The pull rod of a spring balancer ends at a pin on a robot's lower arm. This part joins the two, and 60 a year are needed.

- At the pin: a sealed roller bearing, 68 mm outside and 38 wide, held by its outer ring.
- The pin sits between two ears with a gap of 41 mm. Between them a space of 54 mm radius about the pin is free, open toward the rod.
- At the rod: 45 mm in diameter, with an M20 thread in its end, on a line through the pin's centre.
- Pull between 24 and 52 kN in every cycle, while the eye swings about the pin.
- The rod is screwed on during assembly, when the pin is already in place.

The part is small, highly loaded and needed 60 times a year, so I mill it from a block of 42CrMo4. A casting would need its own tooling and wouldn't be as sound.

The eye has a radius of 46 mm round the 67.98 mm seat, which leaves a 12 mm wall and 8 mm of free space outside. It is 34 mm thick, so there are 3.5 mm to each ear, and the bearing stands 2 mm out on both sides. The two walls share 52 kN over 2 × 12 × 34 = 816 mm², on average 64 MPa; bending of the ring comes on top.

The neck is 48 mm wide and ends 82 mm from the pin. That gives a 32 mm deep M20 thread for a stud, and the drill's point still stops about 3 mm short of the bearing seat. The seat is honed.

CAD program (build123d, mm):

```python
"""Rod eye."""

import cmath
import functools
import math
from collections import namedtuple
from build123d import *

DRAFT = 1.2
LEAD_IN = 0.8
PITCH = {3: 0.5, 4: 0.7, 5: 0.8, 6: 1, 8: 1.25, 10: 1.5, 12: 1.75, 16: 2, 20: 2.5}
CLEAR = {3: 3.4, 4: 4.5, 5: 5.5, 6: 6.6, 8: 9, 10: 11, 12: 13.5, 16: 17.5, 20: 22}
SEAT_FIT = 0.02
EYE_BEARING = (40, 68, 38)     # NNF 5008, sealed and greased for life: C0 116 kN, for 53 kN from the balancer
EYE = "eye"
ROD_EYE_NECK = 82
ROD_THREAD = 20
XP = (1, 0, 0)
XM = (-1, 0, 0)
YP = (0, 1, 0)
ZP = (0, 0, 1)
ZM = (0, 0, -1)
PLANES = {"x": (Plane.YZ, 1), "y": (Plane.XZ, -1), "z": (Plane.XY, 1)}


def contour(nodes):
    """A face inside the nodes, which run counter-clockwise: rounded corners, and eyes joined by tangents."""
    if len(nodes) == 1:
        return Face(Wire.make_circle(nodes[0][2], Plane(origin=nodes[0][:2])))
    spots = [complex(*n[:2]) for n in nodes]
    wraps = [n[2] if len(n) > 3 else 0 for n in nodes]
    steps = [(spots[(k + 1) % len(nodes)] - spots[k], wraps[k] - wraps[(k + 1) % len(nodes)]) for k in range(len(nodes))]
    ways = [d / abs(d) * cmath.exp(1j * math.asin(dr / abs(d))) for d, dr in steps]
    ends = []
    for k, node in enumerate(nodes):
        into, out = ways[k - 1], ways[k]
        cut = node[2] * math.tan(abs(cmath.phase(out / into)) / 2)
        ends.append((spots[k] - 1j * into * wraps[k], spots[k] - 1j * out * wraps[k]) if wraps[k] else (spots[k] - into * cut, spots[k] + out * cut))
    xy, edges = lambda c: (c.real, c.imag), []
    for k, (start, end) in enumerate(ends):
        if abs(end - start) > 1e-6:
            edges.append(Edge.make_tangent_arc(xy(start), xy(ways[k - 1]), xy(end)))
        edges.append(Edge.make_line(xy(end), xy(ends[(k + 1) % len(ends)][0])))
    return Face(Wire(edges))


def slab(nodes, a, b, edge=0, parting=None, axis="y"):
    """The outline drawn from a to b along the axis, with draft from the parting, and rounded edges (one radius, or one for each end)."""
    plane, sign = PLANES[axis]
    radii = edge if isinstance(edge, tuple) else (edge, edge)
    widest = a if parting is None else min(max(parting, min(a, b)), max(a, b))
    with BuildPart() as solid:
        for end in (a, b):
            if end != widest:
                half = extrude(contour(nodes), amount=abs(end - widest), dir=ZP, taper=0 if parting is None else DRAFT, mode=Mode.PRIVATE)
                add(Pos(0, 0, sign * widest) * (half if sign * (end - widest) > 0 else half.mirror(Plane.XY)))
        for end, radius in zip((a, b), radii):
            if radius:
                fillet(solid.edges().filter_by_position(Axis.Z, sign * end - 0.01, sign * end + 0.01), radius)
    return plane.location * solid.part


def turned(profile):
    """A solid of revolution about z from (radius, z) corners."""
    with BuildPart() as solid:
        with BuildSketch(Plane.XZ):
            with BuildLine():
                Polyline(*profile, close=True)
            make_face()
        revolve(axis=Axis.Z)
    return solid.part


def ring(bore, outside, length, z=0):
    return turned([(bore / 2, z), (outside / 2, z), (outside / 2, z + length), (bore / 2, z + length)])


def facing(at, way, clock=None):
    """A place whose z points along way."""
    return Location(Plane(origin=tuple(at), x_dir=clock or (YP if abs(way[0]) > 0.5 else XP), z_dir=tuple(way)))


Cut = namedtuple("Cut", "kind at way d depth")


def along_z(kind, spot, mouth, floor, d):
    return Cut(kind, (*spot, mouth), ZP if floor > mouth else ZM, d, abs(floor - mouth))


def along_x(kind, spot, mouth, floor, d):
    return Cut(kind, (mouth, *spot), XP if floor > mouth else XM, d, abs(floor - mouth))


def tap_drill(d):
    """Diameter of the drill, and how far it goes past a blind thread."""
    return round(d - PITCH[d] + 0.001, 1) if d != 12 else 10.2, 3 * PITCH[d]


def ream_drill(d):
    return d - (0.2 if d <= 13 else 0.5)


@functools.cache
def cutter(kind, d, depth):
    r, point = d / 2, lambda r: r / math.tan(math.radians(59))
    if kind == "tap":
        core, past = tap_drill(d)
        return turned([(0, 0), (r, 0), (r, depth), (core / 2, depth), (core / 2, depth + past), (0, depth + past + point(core / 2))])
    if kind == "sunk":
        head, r = 1.12 * d, CLEAR[d] / 2
        return turned([(0, 0), (head, 0), (r, head - r), (r, depth), (0, depth)])
    if kind in ("drill", "pilot", "clamp"):
        return turned([(0, 0), (r, 0), (r, depth), (0, depth + point(r))])
    if kind == "ream":
        pilot = ream_drill(d) / 2
        return turned([(0, 0), (r, 0), (r, depth + 0.5), (pilot, depth + 0.5), (0, depth + 0.5 + point(pilot))])
    if kind in ("seat", "honed"):
        floor = [(r - 0.25, depth), (0, depth + point(r - 0.25))] if kind == "honed" else [(0, depth)]
        return turned([(0, 0), (r + LEAD_IN, 0), (r, LEAD_IN), (r, depth), *floor])
    return ring(0, d, depth)


def cutters(cuts):
    return [facing(c.at, c.way) * cutter(c.kind, c.d, c.depth) for c in cuts]


ROD_EYE_T, ROD_EYE = 34, [(0, 0, 46, EYE), (56, -24, 30), (ROD_EYE_NECK, -24, 3), (ROD_EYE_NECK, 24, 3), (56, 24, 30)]
ROD_EYE_CUTS = [along_z("seat", (0, 0), ROD_EYE_T, -1, EYE_BEARING[1] - SEAT_FIT), along_x("tap", (0, ROD_EYE_T / 2), ROD_EYE_NECK, ROD_EYE_NECK - 32, ROD_THREAD)]
blank = slab(ROD_EYE, 0, ROD_EYE_T, axis="z")
cuts = ROD_EYE_CUTS

with BuildPart() as piece:
    add(blank)
    add(cutters([c for c in cuts if c.kind in ("face", "bore", "seat", "honed")]), mode=Mode.SUBTRACT)
    add(cutters([c for c in cuts if c.kind not in ("face", "bore", "seat", "honed")]), mode=Mode.SUBTRACT)

result = piece.part
```
